- Closes an electronics tray over a sprung wheel that pokes up through it, and keeps spray from the spring beside it off the electrics.
- Datum: vehicle's centre plane, rear face and floor (x to the right, y forward, z up).
- Tray: top z = 110, 2 mm thick. Wheel window x -182 to -130, y 307 to 415; spring hole 32.6 mm at x = -110, y = 315. M4 threads at (-120, 345), (-120, 402), (-192, 320), (-192, 402).
- Wheel: 125 mm across, x -165 to -135; at full rise its axle is at y = 361, z = 70.5.
- Spring: 22 mm across, in the spring hole's axis at ride height. Its top stays there at z = 170.5; its foot swings with the wheel's arm, to 2.6 mm forward at z = 99 at full rise, and 3.7 mm back at z = 65.5 at full drop. Inside the coil, whose bore is 17.6 mm, hangs a fixed spigot in the hole's axis, 15 mm across down to z = 109.5.
- A beam's underside lies above the spring at z = 172.5. Two M5 screws, 21 mm either side of the spring in x, reach down to z = 127.5 through nuts 8.7 mm across.
- Splashing water; no load. Needed: 50 a year.

An arch, a flange and three sleeves have to be one watertight skin. In sheet metal that means several welded pieces, and a mould would not pay for 50 a year. Printed PA12 gives the shape in one piece.

The arch has an inner radius of 66.5 mm about the raised axle, so the tread keeps 4 mm of air at full rise. Walls are 2 mm. The 3 mm flange lies on the tray, with 5 mm holes that forgive some error in the four threads. It is bedded in silicone sealant, as four screws alone would not make the joint watertight.

The spring's sleeve has a 28 mm bore, 3 mm clear of the coil all round at ride height. The spring's foot swings as the wheel moves, but the spigot lets the coil beside it shift by only (17.6 - 15) / 2 = 1.3 mm. At the sleeve's foot, 1.5 mm below the spigot's full width, that grows at full rise to about 1.3 + (2.6 - 1.3) x 1.5 / 10.5 = 1.5 mm, which leaves about 1.5 mm. The sleeve starts flush with the tray's underside and ends 0.5 mm below the beam, so little spray gets out.

Each long screw gets a blind sleeve with a 10 mm bore, wide enough for its nut. Its floor is 2 mm below the screw's tip; being closed, it lets no water up along the thread.

The part in FreeCAD (millimetres):

```python
"""Left wheel housing."""

import FreeCAD as App
import Part
from FreeCAD import Vector

COVER_TOP = 178
SKIN_T = 1.5
SHEET = 2
FRAME_TOP = COVER_TOP - SKIN_T
FRONT_CASTOR_Y = 600
BEAM_WALL = 42
FRONT_WALL = FRONT_CASTOR_Y + BEAM_WALL
MID_WEB = 288
MID_TOP = FRAME_TOP - SHEET
MID_UNDER = MID_TOP - SHEET
AXLE_Y = 360
WHEEL_D = 125
AXLE_Z = WHEEL_D / 2
SPRING_ARM = 45
SPRING_X, SPRING_Y = 110, AXLE_Y - SPRING_ARM
SPRING_CAP, DRAW_SCREWS, DRAW_SCREW_L = (58, 26, 3), [(-21, 0), (21, 0)], 50
ARCH_AT, ARCH_R, ARCH_X, ARCH_WALL = (AXLE_Y + 1, AXLE_Z + 8), WHEEL_D / 2 + 4, (130, 182), 2  # round the wheel at the top of its travel
ARCH_FLANGE = (91, 199, 294, 424)
ARCH_SCREWS = [(120, 345), (120, 402), (192, 320), (192, 402)]
SLEEVE_D = 32
SCREW_SLEEVE_D, SCREW_SLEEVE_BORE, SCREW_SLEEVE_Z = 14, 10, MID_TOP + SPRING_CAP[2] - DRAW_SCREW_L - 2
TRAY_Y = (MID_WEB, FRONT_WALL - SHEET)
TRAY_Z = 110
FLANGE_T = 3
WIDE = {4: 5, 6: 7.5}  # holes by screw size, wide enough to forgive some error in the threads' places


def window(u0, u1, v0, v1, radius, start, end):
    """A plate from start to end in z, with rounded corners."""
    plate = block(u0, u1, v0, v1, start, end)
    corners = [e for e in plate.Edges if e.BoundBox.ZLength > (end - start) / 2]
    return plate.makeFillet(radius, corners)


def rounds(axis, d, places, start, end):
    """Round bosses along an axis: places are (y, z) on x, (x, y) on z."""
    bosses = []
    for u, v in places:
        boss = Part.makeCylinder(d / 2, end - start)
        if axis == "x":
            boss.Placement = App.Placement(Vector(start, u, v), App.Rotation(Vector(0, 1, 0), 90))
        else:
            boss.Placement = App.Placement(Vector(u, v, start), App.Rotation())
        bosses.append(boss)
    return bosses


def block(x0, x1, y0, y1, z0, z1):
    return Part.makeBox(x1 - x0, y1 - y0, z1 - z0, Vector(x0, y0, z0))


def moved(places, by):
    return [(x + by[0], y + by[1]) for x, y in places]


SPRING = (SPRING_X, SPRING_Y)


def make_right_wheel_housing():
    """Closes the tray over the wheel, and sleeves the spring and both its draw screws up to the middle beam."""
    inner, outer, screws = ARCH_X[0] - ARCH_WALL, ARCH_X[1] + ARCH_WALL, moved(DRAW_SCREWS, SPRING)
    housing = rounds("x", 2 * (ARCH_R + ARCH_WALL), [ARCH_AT], inner, outer)[0]
    housing = housing.cut(block(inner - 1, outer + 1, *TRAY_Y, 0, TRAY_Z))
    housing = housing.fuse(window(*ARCH_FLANGE, 5, TRAY_Z, TRAY_Z + FLANGE_T)).removeSplitter()
    housing = housing.fuse(rounds("z", SLEEVE_D, [SPRING], TRAY_Z - SHEET, MID_UNDER - 0.5)).removeSplitter()
    housing = housing.fuse(rounds("z", SCREW_SLEEVE_D, screws, SCREW_SLEEVE_Z - ARCH_WALL, MID_UNDER - 0.5)).removeSplitter()
    housing = housing.cut(rounds("z", SCREW_SLEEVE_BORE, screws, SCREW_SLEEVE_Z, MID_UNDER))
    housing = housing.cut(rounds("x", 2 * ARCH_R, [ARCH_AT], *ARCH_X))
    housing = housing.cut(rounds("z", SLEEVE_D - 2 * ARCH_WALL, [SPRING], TRAY_Z - SHEET, MID_UNDER))
    housing = housing.cut(rounds("z", WIDE[4], ARCH_SCREWS, TRAY_Z, TRAY_Z + FLANGE_T))
    return housing.removeSplitter()


part = make_right_wheel_housing()

result = part.mirror(Vector(0, 0, 0), Vector(1, 0, 0))
Part.show(result)
```
